- Wheel of a servo's third compound gear; slack in its mesh is felt at the servo's horn.
- Datum: its axis and underside; heights upward, mm.
- Driven by a steel pinion of 52 HRC, 13 teeth, module 0.3, 20 degrees, shift +0.45, on 9.0 centres, from −0.6 to 2.1, with 0.015 taken off each tooth.
- Fixed on a steel pinion ground to 5.23, from 0 to 2.1.
- On the opposite side, 11.0 away, stands a shaft of 7.0 diameter.
- Two fixed columns of up to 3.54 diameter stand beside the wheel, 4.15 from its axis toward that shaft and 8.15 to either side.
- Other gears turn below −0.6. The gear may lift by 0.25 until its pinion meets a thrust flange.
- Reduction 46 to 13; 0.30 N m at stall, both ways, 47 N at the teeth; about 720 rpm, greased.
- Yearly need: 20,000.

47 N on small teeth puts the flank pressure at an estimated 1,000 MPa and more. That rules out brass or aluminium, so the wheel is 42CrMo4 hardened to 48 HRC.

It has 46 teeth with a shift of +0.08, which suits the 9.0 mm centres, and is 14.45 mm over its tips. That passes the neighbouring shaft with 11 − 3.5 − 7.22 = 0.28 mm to spare. The two columns, 9.146 mm from the axis, are closer: 9.146 − 1.771 − 7.224 = 0.15 mm. The 2.0 mm face leaves the pinion's end 0.1 mm proud to take the thrust.

Each tooth is thinned by only 0.015 mm, so the mesh has 0.03 mm of backlash. The blank is a plain disc, turned and reamed from bar and hobbed. After hardening, the 5.2 mm bore is ground, which restores the 0.03 mm press fit on the pinion.

The model, in build123d:

```python
"""Third wheel, drawn upside down: z = 0 is its upper face in use, and the chamfered ends of its teeth face down."""

import math
from collections import namedtuple
from build123d import *

PRESSURE_ANGLE, BACKLASH, CLOSE_BACKLASH = 20, 0.025, 0.015  # backlash off each tooth; the last two meshes, which the horn feels, are cut close
Gear = namedtuple("Gear", "module teeth shift backlash", defaults=[BACKLASH])
SECOND_WHEEL = Gear(0.3, 46, 0.08)
THIRD_WHEEL = SECOND_WHEEL._replace(backlash=CLOSE_BACKLASH)
THIRD_FACE = 2.0
THIRD_BORE = 5.2
EDGE = 0.1


def polar(radius, degrees):
    return radius * math.cos(math.radians(degrees)), radius * math.sin(math.radians(degrees))


def tip_d(gear):
    return gear.module * (gear.teeth + 2 + 2 * gear.shift)


def side_view(points):
    """A polygon of (x, z) points on the XZ plane, through the wheel's axis."""
    with BuildSketch(Plane.XZ) as view:
        with BuildLine():
            Polyline(*points, close=True)
        make_face()
    return view.sketch


def tooth_gaps(gear, z=0.0):
    """The spaces between the involute teeth of a gear, with a tooth on +x."""
    m, angle = gear.module, math.radians(PRESSURE_ANGLE)
    pitch = m * gear.teeth / 2
    base, root, over = pitch * math.cos(angle), pitch - m * (1.25 - gear.shift), tip_d(gear) / 2 + 0.1 * m
    half_tooth = (m * (math.pi / 2 + 2 * gear.shift * math.tan(angle)) - gear.backlash) / (2 * pitch)

    def flank(radius, side):
        roll = math.acos(min(base / radius, 1))
        half_gap = math.pi / gear.teeth - half_tooth - (math.tan(angle) - angle) + (math.tan(roll) - roll)
        return polar(radius, side * math.degrees(half_gap))

    foot = root + 0.2 * m
    start = base if base > foot + 0.1 * m else foot
    with BuildSketch() as gap:
        with BuildLine():
            ThreePointArc(flank(foot, -1), (root, 0), flank(foot, 1))
            for side in (-1, 1):
                if start > foot:
                    Line(flank(foot, side), flank(start, side))
                ThreePointArc(flank(start, side), flank((start + over) / 2, side), flank(over, side))
            ThreePointArc(flank(over, -1), (over, 0), flank(over, 1))
        make_face()
    with BuildSketch(Plane.XY.offset(z)) as gaps:
        with PolarLocations(0, gear.teeth, start_angle=180 / gear.teeth):
            add(gap.sketch)
    return gaps.sketch


def bore_wall(diameter, z0, z1):
    """A chamfered bore, from its top down, as (radius, height) points."""
    r = diameter / 2
    return [(r + EDGE, z1), (r, z1 - EDGE), (r, z0 + EDGE), (r + EDGE, z0)]


gear = THIRD_WHEEL
face = THIRD_FACE
bore = THIRD_BORE

tip = tip_d(gear) / 2
with BuildPart() as part:
    revolve(side_view([(tip, 0), (tip, face - EDGE), (tip - EDGE, face), *bore_wall(bore, 0, face)]), Axis.Z)
    extrude(tooth_gaps(gear), face, mode=Mode.SUBTRACT)

result = part.part
```
